In a servo's folded gear train, this second reduction gear idles on the 0.8 mm sensor shaft, which turns slowly with the output. Heights in mm from the housing's base.

- Driven by an 11-tooth pinion: module 0.15, 20°, profile shift +0.35, addendum 0.95 module, teeth from 9.8 to 10.97.
- Drives a 33-tooth wheel: module 0.2, 25°, shift −0.55, addendum 1.2 modules, from 11.0 to 12.0.
- Both turn on one axis, 4.2 away. Backlash 0.03 and 0.025.
- The driving pinion's own wheel ends at 9.8, below this gear.
- A fixed boss supports it at 10.07. The output gear starts at 12.3, and a push on the horn passes down through this gear after 0.06 of float.
- The housing is 7.2 wide inside.
- 2.2 mN m at stall, up to 3,000 rpm, damp air, 200,000 a year.

The centres fix the tooth counts: 45 on the wheel and 9 on the pinion above it. The wheel is 6.95 mm across, which leaves about 0.1 mm to each side wall.

Wheel and pinion are one moulding, so the mould holds them true to each other. The pinion's tooth force at stall is 2.2 / 0.9 = 2.4 N. Only 0.32 mm of wall lies between its roots and the 0.82 mm bore, so I choose PA6, which fills such walls.

The wheel is 0.6 mm thick, with 0.3 mm free to the wheels above and below. Three gates feed it from underneath. They sit in dimples 0.2 mm deep, so their stubs can't rub on the wheel below.

The hub is 2.17 mm long. It leaves 0.03 mm at each end, turns freely, and carries an axial push straight to the boss. The pinion's upper tooth ends are chamfered, because the next wheel is lowered into mesh with them.

CAD program (CadQuery, mm):

```python
"""Centre gear. Its underside lies at z = 0, which is 10.1 above the housing's base."""

from math import acos, cos, degrees, radians, sin, tan
import cadquery as cq

LEAD_IN, FLARE = 0.3, 0.2  # length of a lead-in, and how far it widens a small bore a side


class Stage:
    def __init__(self, pinion, wheel, module, pressure_angle, shift, addenda, backlash):
        self.pinion, self.wheel = pinion, wheel
        self.module, self.pressure_angle = module, pressure_angle
        self.shift, self.addenda, self.backlash = shift, addenda, backlash


SECOND_STAGE = Stage(11, 45, 0.15, 20, 0.35, (0.95, 1), 0.03)
THIRD_STAGE = Stage(9, 33, 0.2, 25, 0.55, (0.8, 1.2), 0.025)
TIP_CLEARANCE, TOOTH_CHAMFER = 0.2, 0.2  # the first in modules
FAST_WHEEL_T = 0.6
TOP_WHEEL_T = 1
WHEEL_GAP = 0.3  # twice the end play of a stack
GEAR_FLOAT = 0.03
Z_BOTTOM_GEAR = 9.2
Z_CENTRE_GEAR = Z_BOTTOM_GEAR + FAST_WHEEL_T + WHEEL_GAP
Z_TOP_GEAR = Z_CENTRE_GEAR + FAST_WHEEL_T + WHEEL_GAP
Z_OUTPUT_GEAR = Z_TOP_GEAR + TOP_WHEEL_T + WHEEL_GAP
GEAR_BORE_D = 0.82
GATES, GATE_R, DIMPLE_D, DIMPLE_DEPTH = 3, 1.8, 1.1, 0.2


def polar(r, angle):
    return r * cos(radians(angle)), r * sin(radians(angle))


def lead_in(radius):
    """The mouth of a small bore, which opens downward."""
    return cq.Workplane(obj=cq.Solid.makeCone(radius + FLARE, radius, LEAD_IN))


def tooth_circles(stage, pinion):
    """Radii of the pitch, tip and root circles. Pinions are shifted out and wheels in."""
    teeth, shift = (stage.pinion, stage.shift) if pinion else (stage.wheel, -stage.shift)
    addendum, mates_addendum = stage.addenda if pinion else reversed(stage.addenda)
    return [stage.module * (teeth / 2 + rise) for rise in (0, shift + addendum, shift - mates_addendum - TIP_CLEARANCE)]


def gear_outline(stage, z, pinion):
    """Involute teeth with round roots, the first on +X."""
    teeth, shift = (stage.pinion, stage.shift) if pinion else (stage.wheel, -stage.shift)
    module, alpha = stage.module, radians(stage.pressure_angle)
    pitch_r, tip_r, root_r = tooth_circles(stage, pinion)
    base_r = pitch_r * cos(alpha)
    start_r = max(base_r, root_r + TIP_CLEARANCE * module)
    foot_r = root_r + TIP_CLEARANCE * module if pinion else start_r
    half_at_pitch = 90 / teeth + degrees((2 * shift * tan(alpha) - stage.backlash / module / 2) / teeth)

    def half(r):
        pressure = acos(min(base_r / r, 1))
        return half_at_pitch + degrees(tan(alpha) - alpha - tan(pressure) + pressure)

    middle_r = (start_r + tip_r) / 2
    step = 360 / teeth
    outline = cq.Workplane("XY", origin=(0, 0, z)).moveTo(*polar(foot_r, -half(start_r)))
    for k in range(teeth):
        middle = k * step
        if start_r > foot_r:
            outline = outline.lineTo(*polar(start_r, middle - half(start_r)))
        outline = (
            outline.threePointArc(polar(middle_r, middle - half(middle_r)), polar(tip_r, middle - half(tip_r)))
            .lineTo(*polar(tip_r, middle + half(tip_r)))
            .threePointArc(polar(middle_r, middle + half(middle_r)), polar(start_r, middle + half(start_r)))
        )
        if start_r > foot_r:
            outline = outline.lineTo(*polar(foot_r, middle + half(start_r)))
        outline = outline.threePointArc(polar(root_r, middle + step / 2), polar(foot_r, middle + step - half(start_r)))
    return outline.close()


def pinion_teeth(stage, z_bottom, z_top):
    """A pinion whose teeth are chamfered at the top, where its wheel is put on."""
    tip_r = tooth_circles(stage, pinion=True)[1]
    chamfer = (
        cq.Workplane("XZ")
        .polyline([(tip_r - TOOTH_CHAMFER, z_top), (tip_r + TOOTH_CHAMFER, z_top - 2 * TOOTH_CHAMFER), (tip_r + TOOTH_CHAMFER, z_top)])
        .close()
        .revolve(360, (0, 0, 0), (0, 1, 0))
    )
    return gear_outline(stage, z_bottom, pinion=True).extrude(z_top - z_bottom).cut(chamfer)


def gate_dimples():
    """Under a wheel, so that the stubs of its gates stay clear of the wheel below."""
    dimple = cq.Solid.makeCone(DIMPLE_D / 2, DIMPLE_D / 2 - DIMPLE_DEPTH, DIMPLE_DEPTH)
    return cq.Workplane("XY").polarArray(GATE_R, 0, 360, GATES).eachpoint(lambda loc: dimple.moved(loc))


def compound_gear(driven_in, drives_in, wheel_t, height, bore_depth):
    """A wheel with the next stage's pinion on top, free on its axle."""
    return (
        gear_outline(driven_in, 0, pinion=False)
        .extrude(wheel_t)
        .union(pinion_teeth(drives_in, wheel_t, height))
        .cut(cq.Workplane("XY").circle(GEAR_BORE_D / 2).extrude(bore_depth))
        .cut(lead_in(GEAR_BORE_D / 2))
        .cut(gate_dimples())
    )


height = Z_OUTPUT_GEAR - GEAR_FLOAT - Z_CENTRE_GEAR

result = compound_gear(SECOND_STAGE, THIRD_STAGE, FAST_WHEEL_T, height, height)
```
